- Carries a crank at each end and drives the limbs of a small toy at 125 rpm.
- Positions run along the shaft from the toy's centre plane, positive to the right.
- Bearings: plastic bores, 3.15 mm at their outer ends, ±20.8.
- Drive gear: runs free on the shaft with a 3.15 mm bore from -1.0 to 4.9. It must not back out of mesh by more than about 0.1 mm. A ring on its back, 11.6 mm inside, reaches 6.0.
- Clutch hub: fixed to the shaft, bore 3.24 mm, from 6.1 to 8.9, fitted from the right. The case's wall at 9.0 stops it, and the shaft with it, from sliding further right.
- Cranks: square sockets 2.14 mm across and 4.2 mm deep, opening at ±21. They are set a quarter turn apart.
- Load: the clutch slips at 50 mN m at most. A crank pin then pushes sideways with 12 N in mid-stroke, 6.8 mm beyond the mouth of its socket, and harder toward the ends of the stroke if a limb is held there.
- Indoors, greased. 100,000 a year.

Two parts must be held at different places along one thin shaft, so the shape is a row of shoulders. A 4.5 mm collar from 4.95 to 6.1 does both jobs: its left face stops the gear, and its right face stops the clutch hub. The shaft itself slides 0.1 mm before the hub meets the case, so the collar starts only 0.025 mm behind the gear, whose back is at 4.925. The gear can then back off by 0.125 mm. With 0.1 mm to the collar it could back off by 0.2 mm, twice what is allowed.

The clutch seat is 3.3 mm and knurled, while the shaft beyond it is 3 mm. The hub's 3.24 mm bore slides over the end freely and grips only at its seat.

The ends are squared to 2.2 mm over 4 mm, with flats in line at both ends. The cranks can then only sit at right angles to each other or in line, with no jig to set the angle.

At a square's root, 12 N × 6.8 mm / 1.77 mm³ gives 46 MPa in bending. Torsion adds 50 / (0.208 × 2.2³) = 23 MPa. Both are low for C10C. Near the end of a stroke a held limb loads the pin harder, as its lever shrinks from 4.3 mm. The square would yield, at about 300 MPa, under 300 × 1.77 / 6.8 = 78 N. How far the push builds up depends on the acetal lever that the pin moves. It is 2.4 mm thick, about 11 mm wide and free over 21 mm, which makes some 230 N/mm; its slot and the shaft's own bending bring that to 150 or less. The worst place to hold a limb is then 0.45 mm before the end of its stroke. After 0.3 mm the pin pushes with 45 N at a lever of 1.1 mm, about 50 mN m, and the clutch only just holds. The pin passes the end with 0.45 × 150 = 68 N, which gives 68 × 6.8 / 1.77 = 261 MPa. The square holds, but with little to spare.

Cold heading raises the collar from wire without waste, and suits this volume. Nickel plating keeps off rust.

The model, in CadQuery:

```python
"""Cross shaft. The clutch seat is drawn plain; its knurl brings it to 3.45 across."""

import cadquery as cq

RIGHT, LEFT = 1, -1
MODULE = 0.5
STOUT_D = 3
CLOSE_PLAY = 0.1
PINION_TEETH = 12
CRANK_IN = 21
PINION_R = MODULE * PINION_TEETH / 2
CROWN_ROOT = PINION_R + 1.25 * MODULE
CROWN_T = 1.3
SHAFT_POINT = 0.25
DRIVE_DEPTH = {RIGHT: 9, LEFT: 19}
CLUTCH_BITE = 0.9
CROWN_BACK = CROWN_ROOT + CROWN_T
CLUTCH = (CROWN_BACK + CLUTCH_BITE + 0.3, DRIVE_DEPTH[RIGHT] - CLOSE_PLAY)
SPIDER_SEAT_D, CRANK_SQUARE, CRANK_KEY = 3.3, 2.2, 4  # the square ends set the cranks a quarter turn apart
# The collar starts close behind the drive gear, since the shaft itself slides by CLOSE_PLAY
CROSS_SHAFT = (-CRANK_IN - CRANK_KEY, (STOUT_D, CROWN_BACK + 0.025), (4.5, CLUTCH[0]), (SPIDER_SEAT_D, CLUTCH[1] - 0.1), (STOUT_D, CRANK_IN + CRANK_KEY))


def shaft_profile(start, *steps):
    """Half of a stepped shaft with pointed ends, as radius and height."""
    ends = [start, *(z for _, z in steps)]
    (r0, z0), *middle, (r1, z1) = [(d / 2, z) for (d, _), *both in zip(steps, ends, ends[1:]) for z in both]
    return [(0, z0), (r0 - SHAFT_POINT, z0), (r0, z0 + SHAFT_POINT), *middle, (r1, z1 - SHAFT_POINT), (r1 - SHAFT_POINT, z1), (0, z1)]


def shaft(steps):
    return cq.Workplane("XZ").polyline(shaft_profile(*steps)).close().revolve(360, (0, 0, 0), (0, 1, 0))


cross = shaft(CROSS_SHAFT)
for z in (CRANK_IN, -CRANK_IN - CRANK_KEY):
    cross = cross.cut(
        cq.Workplane("XY").workplane(offset=z)
        .circle(STOUT_D)
        .rect(CRANK_SQUARE, CRANK_SQUARE)
        .extrude(CRANK_KEY)
    )

result = cross
```
